A cell culture incubator has a heated chamber, 643 mm wide inside, with loose shelves. Design its side wall. Each cabinet has a left and a right one, so 4,000 a year.

Distances run from the wall's lower front corner and from the inner face of its edges.
- Fill an opening 500 mm deep and 600 mm high, flush with the floor, roof and back, which join it gas-tight.
- Carry shelves 620 mm wide and 450 mm deep, with sides turned up 12 mm. Their edges lie 11.5 mm inside the wall's edges, from 31 to 481 mm behind the front.
- Offer ten heights, 52 mm apart, from 55 to 523 mm.
- Each shelf carries 70 N and must not tip when drawn out 300 mm.
- A gasket grips the front 8 mm.
- A foil heater is stuck on the outside.
- Inside are 37 °C, 90% humidity and peroxide vapour. Staff wipe the wall with 70% ethanol.

The wall must carry shelves and still wipe clean, so I press the supports into it and add no racks. It is 1 mm stainless 304, which stands the damp, ethanol and peroxide.

A panel raised 9.5 mm guides the shelves with 2 mm of play on each side. From it ten rests stand out another 11 mm, so each reaches 9 mm under a shelf. Their tops are square to the wall to carry the load. Below, they slope back over 17 mm, which eases the pressing and leaves no hidden ledge.

Two bumps over each rest stand 5 mm out, just above the shelf's turned-up side. When a loaded shelf is drawn past its balance, its rear rises against them and it stays nearly level.

1 mm sheet can't be pressed to sharp edges, so the bumps have radii of 3 mm at the crest and down the four sloping corners, and 1.5 mm at the foot, measured on the chamber side. At the crest that leaves 2 mm inside the bend, where a radius of 2 mm would leave only 1 mm. Their lower face stays straight from 1.1 to 2.9 mm out, and a centred shelf, whose side has its outer face 2 mm out, meets it there. When a shelf is pushed against one wall, its other side is 4 mm out and meets the round crest; the first wall keeps it from sliding off.

The panel stops about 10 to 13 mm short of the edges. That leaves flat metal for the weld seams and the gasket. The form is the same from front to back, so one press tool makes both walls, 4,000 pieces a year.

The model, in build123d:

```python
"""Liner side. The origin is the middle of the wall, on the inner face of its edges: x runs along its depth, y up, z into the chamber.
LEVELS and CHAMBER_Z are heights above the bench, which lies 200 mm below the wall's lower edge."""

from build123d import *

SHEET = 1
CHAMBER_Y = 523
CHAMBER_Z = 500
LINER_Y = 1
BACK_DISH = 22
WALL_H = 600
WALL_L = CHAMBER_Y - BACK_DISH - LINER_Y
PANEL_RISE, REST_RISE, REST_L, REST_W = 9.5, 11, 400, 24
BUMP_L, BUMP_W, BUMP_X, BUMP_Z = 70, 13, 75, 13
LEVELS = [255 + 52 * k for k in range(10)]
RIGHT, LEFT = Rot(0, 90, 0), Rot(0, -90, 0)
SIDES = {-1: LEFT, 1: RIGHT}
TOP = (Align.CENTER, Align.CENTER, Align.MAX)


def paired(spots, about=0):
    return [(about + s * x, z) for s in SIDES for x, z in spots]


def block(x0, x1, y0, y1, z0, z1, mode=Mode.ADD):
    with Locations((x0, y0, z0)):
        Box(x1 - x0, y1 - y0, z1 - z0, align=Align.MIN, mode=mode)


def root_edges(p):
    """Where a form meets the slab that it stands on."""
    return p.faces().filter_by(Plane.XY).sort_by(Axis.Z)[1].inner_wires().edges()


def dish(length, width, corner, depth, draft, nose, root, inset):
    """A drawn form that stands on a slab, with its surface moved in by inset."""
    with BuildPart() as p:
        Box(length + 160, width + 160, 20, align=TOP)
        with BuildSketch():
            RectangleRounded(length, width, corner)
        extrude(amount=depth, taper=draft)
        fillet(p.edges().group_by(Axis.Z)[-1], nose)
        fillet(root_edges(p), root)
        if inset:
            offset(amount=-inset, kind=Kind.INTERSECTION)
    return p.part


def wedge(length, width, height, ramp, above, below, radius, inset):
    """A pressed boss on a slab. Its upper edge lies on y = 0; ramp, above and below are the runs of its slopes.
    On the chamber side its crest and corners have the radius, and its foot has half of it."""
    with BuildPart() as p:
        Wedge(length, height, width, ramp, above, length - ramp, width - below, rotation=(90, 0, 0), align=(Align.CENTER, Align.MIN, Align.MIN))
        block(-length / 2 - 5, length / 2 + 5, -width - 5, 5, -5, 0)
        if inset:
            offset(amount=-inset, kind=Kind.INTERSECTION)
        fillet(p.edges().filter_by_position(Axis.Z, 0.1, height + 0.1), radius - inset)  # past the height, so that rounding error drops no edge
        fillet(root_edges(p), radius / 2 + inset)
    return p.part


def wall_form(inset):
    """A raised panel that guides the shelves, with ten rests and, over each, two bumps that keep a drawn shelf from tipping."""
    rest, bump = wedge(REST_L, REST_W, REST_RISE, 30, 0, 17, 4, inset), wedge(BUMP_L, BUMP_W, 5, 20, 6.5, 1.5, 3, inset)
    with BuildPart() as p:
        add(dish(470, 576, 30, PANEL_RISE, 50, 6, 6, inset))
        with Locations([(0, z - CHAMBER_Z, PANEL_RISE) for z in LEVELS]):
            add(rest)
            with Locations(paired([(BUMP_X, BUMP_Z + BUMP_W)])):
                add(bump)
    return p.part


form = wall_form
length = WALL_L
width = WALL_H
corner = 0

with BuildPart() as p:
    with BuildSketch(Plane.XY.offset(-SHEET)):
        RectangleRounded(length, width, corner) if corner else Rectangle(length, width)
    extrude(amount=100)
    add(form(0), mode=Mode.INTERSECT)
    add(form(SHEET), mode=Mode.SUBTRACT)

result = p.part
```
